On top of a quadcopter's nose the pilot clamps a 150 g action camera. In a crash the mount should give before the camera does.

Datum: x from the centre line, y from the board stack's centre with the nose negative, z from the top plate's surface, mm.

- Camera hinge: two fingers that enter gaps of 3.2 on either side of a 3 mm middle prong. M5 bolt along x, with a nut 8 across flats that must not turn. The fingers need 7.7 radius round the bolt.
- Top plate: 2.5 thick, with a window 16 wide from y -61 to -41, under the hinge. M3 screws with flanged heads, 6.9 in diameter, at (±13, -70.5) and (±13, -36.5) run through it into metal and must stay tight.
- Load: 15 N at the bolt, any direction.
- Bolt between y -50 and -60, as low as the fingers allow.
- 1,500 a year.

A mount that gives in a crash calls for TPU, and 1,500 a year pays for an injection mould. The trouble is the screws: TPU creeps and they would loosen. The base is therefore 2.2 mm thick with four 4.8 mm holes, into which 5 mm aluminium sleeves 2 mm long are pressed. The screws clamp through the sleeves and only nip the TPU by 0.2 mm.

Three prongs make the hinge. The bolt's axis lies 9.5 mm above the plate, so the fingers' 7.7 mm radius still leaves 1.8 mm of base beneath them. With 15 N sideways on the middle prong alone, 15 × 7.7 = 116 N·mm on a foot about 15 × 3 mm gives 5 MPa. That foot stands over the plate's window, so the base takes half the moment on each side of it: counted as only 15 × 1.8 mm, 15 × 8.6 / 2 = 65 N·mm gives 8 MPa, and TPU breaks at 30 MPa or more.

The outer prongs are 4.5 mm thick. The right one has a boss with a hexagonal pocket 7.6 mm across flats, which grips the 8 mm nut. The gaps have half a degree of draft upward; the bolt's bore and the pocket are formed by side slides.

The part in FreeCAD (millimetres):

```python
"""Action camera mount."""

import math
import FreeCAD as App
import Part
from FreeCAD import Vector

EDGE_BREAK = 0.3
DRAFT = 1
M5_CLEAR = 5.3
POST_X = 13
MOUNT_SCREW_YS = (-70.5, -36.5)
BROW = [(3.5, -67.8, 2), (10, -74.3, 2), (14.7, -74.3, 2), (16.7, -72.2, 2), (16.7, -67.5, 2), (13.6, -61.5, 2), (13.6, -45.5, 2), (16.7, -39.5, 2)]
M3_SLEEVE_D = 5
SLEEVE_L, SLEEVE_GRIP, TPU_NIP = 2, 0.2, 0.2
LUG_T = SLEEVE_L + TPU_NIP
MOUNT_T, MOUNT_DECK_H, MOUNT_DECK_SLOPE = LUG_T, 2, 45
MOUNT_EDGE = BROW + [(16.7, -34.8, 2), (14.7, -32.7, 2), (10, -32.7, 2), (3.5, -39, 2)]
MOUNT_DECK = [(5, -66.8), (13.2, -61), (13.2, -46.5), (5, -40.5)]
MOUNT_BROW, MOUNT_BROW_SLOPE, MOUNT_BROW_R = [(4.4, -67.2), (6.2, -65.4), (6.2, -62)], 10, 1
HINGE_Y, HINGE_H, PRONG_R, FINGER_R = -55.5, 9.5, 6.8, 7.7
PRONG_FLANK = [(8.2, MOUNT_T), (7.9, 5.4), (7.5, 5.4), (7.4, 7.2), (7, 7.2), (PRONG_R, HINGE_H)]  # half width, height: two ledges
PRONG_MIDDLE, PRONG_GAP, PRONG_OUTER, NUT_BOSS = 3, 3.2, 4.5, 1.7
NUT_AF, NUT_DEPTH, NUT_LEAD = 7.6, 4, 0.4  # grips an ISO 4032 M5 nut, 7.8 to 8 across flats
ACROSS = Vector(1, 0, 0)


def rounded_corner(before, corner, after):
    """Where a corner's arc begins, its middle and where it ends."""
    at, radius = Vector(corner[0], corner[1], 0), corner[2]
    back, on = [(Vector(p[0], p[1], 0) - at).normalize() for p in (before, after)]
    half = back.getAngle(on) / 2
    reach = radius / math.tan(half)
    return [at + back * reach, at + (back + on).normalize() * (radius / math.sin(half) - radius), at + on * reach]


def outline(corners):
    """A closed outline through corners (x, y, radius)."""
    bends = [rounded_corner(corners[k - 2], corners[k - 1], corners[k]) for k in range(len(corners))]
    edges = []
    for bend, following in zip(bends, bends[1:] + bends[:1]):
        edges.append(Part.Arc(*bend).toShape())
        edges.append(Part.LineSegment(bend[-1], following[0]).toShape())
    return Part.Face(Part.Wire(edges))


def polygon(points):
    return Part.makePolygon(points + points[:1])


def tapered(corners, z, height, taper):
    """A solid on a convex polygon at z, its sides leaning in by taper degrees."""
    shift = height * math.tan(math.radians(taper))
    low = [Vector(x, y, z) for x, y in corners]
    high = []
    for k, at in enumerate(low):
        back = (low[k - 1] - at).normalize()
        on = (low[(k + 1) % len(low)] - at).normalize()
        half = back.getAngle(on) / 2
        high.append(at + (back + on).normalize() * (shift / math.sin(half)) + Vector(0, 0, height))
    rings = [low, high] + [[low[k - 1], low[k], high[k], high[k - 1]] for k in range(len(low))]
    return Part.makeSolid(Part.makeShell([Part.Face(polygon(ring)) for ring in rings]))


def flip_x(corners):
    return [(-x, *rest) for x, *rest in reversed(corners)]


def both_halves(right):
    return right + flip_x(right)


def pair(x, y):
    return [(x, y), (-x, y)]


MOUNT_SCREWS = [p for y in MOUNT_SCREW_YS for p in pair(POST_X, y)]


def prong(x, inset=0):
    """A prong's outline on the plane at x."""
    right = [Vector(x, HINGE_Y + y - inset, z) for y, z in PRONG_FLANK]
    left = [Vector(x, HINGE_Y - y + inset, z) for y, z in PRONG_FLANK]
    crown = Part.Arc(right[-1], Vector(x, HINGE_Y, HINGE_H + PRONG_R - inset), left[-1])
    return Part.Wire(Part.makePolygon(left[::-1] + right).Edges + [crown.toShape()])


PRONG_X = PRONG_MIDDLE / 2 + PRONG_GAP  # inner face of an outer prong
NUT_X = PRONG_X + PRONG_OUTER + NUT_BOSS


def nut_pocket(x, wider=0):
    """The outline of the pocket for the hinge's nut, on the plane at x."""
    radius = (NUT_AF / 2 + wider) / math.cos(math.radians(30))
    angles = [math.radians(30 + 60 * k) for k in range(6)]
    return polygon([Vector(x, HINGE_Y + radius * math.cos(a), HINGE_H + radius * math.sin(a)) for a in angles])


deck, outside = MOUNT_T + MOUNT_DECK_H, PRONG_X + PRONG_OUTER
slots = pair(PRONG_X - PRONG_GAP / 2, HINGE_Y)

# the brow's side view, with its rounded front edge, trimmed by its leaning sides
front_x, front_y = MOUNT_BROW[0]
crest_y = front_y + MOUNT_DECK_H * math.tan(math.radians(MOUNT_BROW_SLOPE))
bend = rounded_corner((front_y, MOUNT_T), (crest_y, deck, MOUNT_BROW_R), (HINGE_Y, deck))
start, middle, end = [Vector(-outside, p.x, p.y) for p in bend]
foot = [Vector(-outside, HINGE_Y, deck), Vector(-outside, HINGE_Y, MOUNT_T), Vector(-outside, front_y, MOUNT_T)]
side = Part.Wire([Part.Arc(start, middle, end).toShape()] + Part.makePolygon([end] + foot + [start]).Edges)
brow = Part.Face(side).extrude(ACROSS * (2 * outside))
sides = [(front_x - 1, front_y - 1)] + MOUNT_BROW[1:]
brow = brow.common(tapered(both_halves(sides), MOUNT_T, 2 * MOUNT_DECK_H, MOUNT_BROW_SLOPE))

mount = outline(both_halves(MOUNT_EDGE)).extrude(Vector(0, 0, MOUNT_T))
mount = mount.makeChamfer(EDGE_BREAK, [e for e in mount.Edges if e.CenterOfMass.z > MOUNT_T - 0.01])
mount = mount.fuse(tapered(both_halves(MOUNT_DECK), MOUNT_T, MOUNT_DECK_H, MOUNT_DECK_SLOPE)).removeSplitter()
mount = mount.fuse(brow).removeSplitter()
mount = mount.fuse(Part.Face(prong(-outside)).extrude(ACROSS * (2 * outside))).removeSplitter()
mount = mount.fuse(Part.makeLoft([prong(outside), prong(NUT_X, NUT_BOSS * 0.8)], True, True)).removeSplitter()

# the two slots and the left face, with draft
for x, y in slots + [(-outside - PRONG_GAP / 2, HINGE_Y)]:
    dx, dy = PRONG_GAP / 2, 1.5 * PRONG_R
    corners = [(x - dx, y - dy), (x + dx, y - dy), (x + dx, y + dy), (x - dx, y + dy)]
    mount = mount.cut(tapered(corners, deck, 2 * PRONG_R, -DRAFT / 2))
for x, y in slots:
    # room for the camera's two fingers
    mount = mount.cut(Part.makeCylinder(FINGER_R, PRONG_GAP, Vector(x - PRONG_GAP / 2, y, HINGE_H), ACROSS))

mount = mount.cut(Part.Face(nut_pocket(NUT_X)).extrude(ACROSS * -NUT_DEPTH))
mount = mount.cut(Part.makeLoft([nut_pocket(NUT_X - NUT_LEAD), nut_pocket(NUT_X, NUT_LEAD)], True, True))
mount = mount.cut(Part.makeCylinder(M5_CLEAR / 2, 2 * NUT_X, Vector(-NUT_X, HINGE_Y, HINGE_H), ACROSS))
for x, y in MOUNT_SCREWS:
    mount = mount.cut(Part.makeCylinder((M3_SLEEVE_D - SLEEVE_GRIP) / 2, deck, Vector(x, y, 0)))

result = mount.removeSplitter()
Part.show(result)
```
